- Closes both ports of a duplex fiber module until fibers are fitted, and keeps dust off the ferrule sleeves. Two fingers pull it out; it must not fall out by itself.
- Datum, mm: centre of the module's front face, which is 25.4 wide and 9.8 high.
- Ports: centres at x ±6.35, each 9 wide, 7.4 high, 12.5 deep.
- In each port, from depth 7 to the bottom: a central sleeve 4.6 across, and a latch arm on either side of it with 6.6 between them. Neither may be strained.
- Two latch windows, each 3.1 wide, open every port through its upper wall from depth 4.25 to 11.75, outside the case.
- Surroundings: control cabinet, -10 to +60 °C.
- One per unit, 3,000 a year.

Friction has to hold it without straining the optics, so a soft material and a few small contact points do the work. I choose TPE of 60 Shore A, injection-moulded in a tool parted at mid-height, with one slide for the two bores and 1 degree of draft.

Each nose is 8.6 × 7 mm, loose in its port, and stops at 6.5 mm, short of the latch arms. One rib on each side is squeezed 0.15 mm at the parting line; these four ribs hold the plug.

From each nose a cap, 6.4 mm across, passes between the arms and 3 mm over the sleeve. Its bore is 4.7 mm at the mouth with a small lead-in. The draft narrows it to the sleeve's own 4.6 mm where the sleeve ends, so samples must show that it doesn't grip. The latch windows let dust in behind the noses, so it is the caps that keep it out of the sleeves; only the outside of each sleeve's last 2.5 mm stays bare, where no ferrule goes. The flange, 24.6 × 9.4 mm, stops on the module's face.

The grip stands 13.3 mm out. It is scooped to a 3 mm waist with a 4.2 mm bead at the end, so fingers don't slip off. An eye takes out rubber where the grip thickens towards the flange.

The part in FreeCAD (millimetres):

```python
"""Dust plug."""

import math

import FreeCAD as App
import Part
from FreeCAD import Vector

SC_PITCH = 12.7
SC_PORT = (9, 7.4)
SC_DEEP = 12.5
SC_SLEEVE = 4.6
SC_SLEEVE_L = 5.5
FLANGE = (24.6, 2.2, 9.4)
GRIP_ROOT, GRIP_TIP, GRIP_END = 22, 11.8, -13.3
GRIP_HIGH, GRIP_WAIST, BEAD = 8.6, 3, (2.4, 4.2)
EYE_R, EYE_Y, EYE_W, EYE_END = 1.8, -4.3, 7, -9.3
NOSE, RIB_R, RIB_SQUEEZE = (8.6, 6.5, 7), 1, 0.15
CAP_D, CAP_END, CAP_BORE, CAP_LEAD = 6.4, SC_DEEP - SC_SLEEVE_L + 3, SC_SLEEVE + 0.1, 0.2  # caps that slip over the ferrule sleeves; only the ribs hold
DRAFT = 1

wide, thick, high = FLANGE
bead_y = GRIP_END + BEAD[0]
slope = math.tan(math.radians(DRAFT))
up = Vector(0, 0, 1)


def flat(*points):
    """Flat face with the given corners."""
    return Part.Face(Part.makePolygon([*points, points[0]]))


def drafted(outline, height):
    """Prism that narrows upwards from a convex, anticlockwise outline."""
    base = [Vector(x, y, 0) for x, y in outline]
    top = []
    for i, point in enumerate(base):
        a = (point - base[i - 1]).normalize()
        b = (base[(i + 1) % len(base)] - point).normalize()
        inward = (b - a) * (height * slope / a.cross(b).z)
        top.append(point + inward + up * height)
    faces = [flat(*base), flat(*top)]
    for i in range(len(base)):
        faces.append(flat(base[i - 1], base[i], top[i], top[i - 1]))
    return Part.Solid(Part.Shell(faces))


# grip in plan
plug = drafted(
    [
        (-GRIP_TIP / 2, GRIP_END),
        (GRIP_TIP / 2, GRIP_END),
        (GRIP_ROOT / 2, -thick),
        (GRIP_ROOT / 2, 0),
        (-GRIP_ROOT / 2, 0),
        (-GRIP_ROOT / 2, -thick),
    ],
    high / 2,
)

# the hollow leaves the waist level and rises to the flange
run, rise = -thick - (bead_y + 1), (GRIP_HIGH - GRIP_WAIST) / 2
hollow_r = (run**2 + rise**2) / (2 * rise)
half_turn = math.atan2(rise, run)
hollow_start = Vector(-wide, bead_y + 1, GRIP_WAIST / 2)
hollow_mid = Vector(
    -wide,
    bead_y + 1 + hollow_r * math.sin(half_turn),
    GRIP_WAIST / 2 + hollow_r * (1 - math.cos(half_turn)),
)
hollow_end = Vector(-wide, -thick, GRIP_HIGH / 2)
hollow = Part.Arc(hollow_start, hollow_mid, hollow_end).toShape()
rest = Part.makePolygon([
    hollow_end,
    Vector(-wide, 0, GRIP_HIGH / 2),
    Vector(-wide, 0, 0),
    Vector(-wide, GRIP_END, 0),
    Vector(-wide, GRIP_END, BEAD[1] / 2),
    Vector(-wide, bead_y, BEAD[1] / 2),
    hollow_start,
])
scoop = Part.Face(Part.Wire([hollow] + rest.Edges)).extrude(Vector(2 * wide, 0, 0))
bead_edges = [
    e for e in scoop.Edges
    if e.Length > wide and abs(e.CenterOfMass.z - BEAD[1] / 2) < 1e-4
]
scoop = scoop.makeFillet(0.7, bead_edges)
plug = plug.common(scoop)

lean = math.atan2(EYE_W / 2 - EYE_R, EYE_Y + EYE_R - EYE_END)
eye_x = EYE_R - EYE_R * math.tan((math.pi / 2 - lean) / 2)


def eye_section(z):
    """Outline of the eye at height z; it widens with the draft."""
    grow = z * slope
    r = EYE_R + grow
    foot = EYE_W / 2 + grow * (1 + math.sin(lean)) / math.cos(lean)
    mid = (lean + math.pi / 2) / 2
    right = [
        (foot, EYE_END - grow),
        (eye_x + r * math.cos(lean), EYE_Y + r * math.sin(lean)),
        (eye_x + r * math.cos(mid), EYE_Y + r * math.sin(mid)),
        (eye_x, EYE_Y + r),
    ]
    r0, r1, r2, r3 = [Vector(x, y, z) for x, y in right]
    l0, l1, l2, l3 = [Vector(-x, y, z) for x, y in right]
    return Part.Wire([
        Part.makeLine(l0, r0),
        Part.makeLine(r0, r1),
        Part.Arc(r1, r2, r3).toShape(),
        Part.makeLine(r3, l3),
        Part.Arc(l3, l2, l1).toShape(),
        Part.makeLine(l1, l0),
    ])


plug = plug.cut(Part.makeLoft([eye_section(0), eye_section(high / 2)], True, True))

flange = drafted(
    [(-wide / 2, -thick), (wide / 2, -thick), (wide / 2, 0), (-wide / 2, 0)],
    high / 2,
)
plug = plug.fuse(flange)

# noses, with ribs that the ports squeeze
rib_x = SC_PORT[0] / 2 + RIB_SQUEEZE - RIB_R
rib_y = NOSE[1] / 2
nose_x, nose_h = NOSE[0] / 2, NOSE[2] / 2
rib_turn = math.acos((nose_x - rib_x) / RIB_R)
rib_low = rib_y - RIB_R * math.sin(rib_turn)
rib_high = rib_y + RIB_R * math.sin(rib_turn)
rib_deg = math.degrees(rib_turn)


def nose_section(z):
    """Face across the nose at height z; the corners beside the ribs open into arcs."""
    inset = z * slope
    x, low, far = nose_x - inset, inset - 1, NOSE[1] - inset
    side = [Part.makeCircle(RIB_R - inset, Vector(rib_x, rib_y, z), up, -rib_deg, rib_deg)]
    if inset > 0:
        side = [
            Part.makeCircle(inset, Vector(nose_x, rib_low, z), up, 180 - rib_deg, 180),
            *side,
            Part.makeCircle(inset, Vector(nose_x, rib_high, z), up, 180, 180 + rib_deg),
        ]
    side = [
        Part.makeLine(Vector(x, low, z), Vector(x, rib_low, z)),
        *side,
        Part.makeLine(Vector(x, rib_high, z), Vector(x, far, z)),
    ]
    return Part.Face(Part.Wire([
        *side,
        Part.makeLine(Vector(x, far, z), Vector(-x, far, z)),
        *[e.mirror(Vector(0, 0, 0), Vector(1, 0, 0)) for e in reversed(side)],
        Part.makeLine(Vector(-x, low, z), Vector(x, low, z)),
    ]))


inset = nose_h * slope
top_x, top_low, top_far = nose_x - inset, inset - 1, NOSE[1] - inset
low_corner = Vector(nose_x, rib_low, 0)
high_corner = Vector(nose_x, rib_high, 0)
rib_line = Part.makeLine(
    low_corner,
    Vector(
        rib_x + (RIB_R - inset) * math.cos(rib_turn),
        rib_y - (RIB_R - inset) * math.sin(rib_turn),
        nose_h,
    ),
)
side_line = Part.makeLine(high_corner, Vector(top_x, rib_high, nose_h))
walls = [
    flat(
        Vector(nose_x, -1, 0),
        low_corner,
        Vector(top_x, rib_low, nose_h),
        Vector(top_x, top_low, nose_h),
    ),
    rib_line.revolve(low_corner, up, rib_deg),
    rib_line.revolve(Vector(rib_x, rib_y, 0), up, 2 * rib_deg),
    side_line.revolve(high_corner, up, rib_deg),
    flat(
        high_corner,
        Vector(nose_x, NOSE[1], 0),
        Vector(top_x, top_far, nose_h),
        Vector(top_x, rib_high, nose_h),
    ),
]
walls += [w.mirror(Vector(0, 0, 0), Vector(1, 0, 0)) for w in walls]
for y, top_y in ((-1, top_low), (NOSE[1], top_far)):
    walls.append(flat(
        Vector(-nose_x, y, 0),
        Vector(nose_x, y, 0),
        Vector(top_x, top_y, nose_h),
        Vector(-top_x, top_y, nose_h),
    ))
nose = Part.Solid(Part.Shell(walls + [nose_section(0), nose_section(nose_h)]))
for x in (-SC_PITCH / 2, SC_PITCH / 2):
    plug = plug.fuse(nose.translated(Vector(x, 0, 0)))

plug = plug.fuse(plug.mirror(Vector(0, 0, 0), up)).removeSplitter()

inwards = Vector(0, -1, 0)
bore_l = CAP_END + thick
for x in (-SC_PITCH / 2, SC_PITCH / 2):
    end = Vector(x, CAP_END, 0)
    plug = plug.fuse(Part.makeCylinder(CAP_D / 2, CAP_END, end, inwards))
    plug = plug.cut(Part.makeCone(CAP_BORE / 2, CAP_BORE / 2 - bore_l * slope, bore_l, end, inwards))
    plug = plug.cut(Part.makeCone(CAP_BORE / 2 + CAP_LEAD, CAP_BORE / 2 - CAP_LEAD, 2 * CAP_LEAD, end, inwards))

result = plug.removeSplitter()
Part.show(result)
```
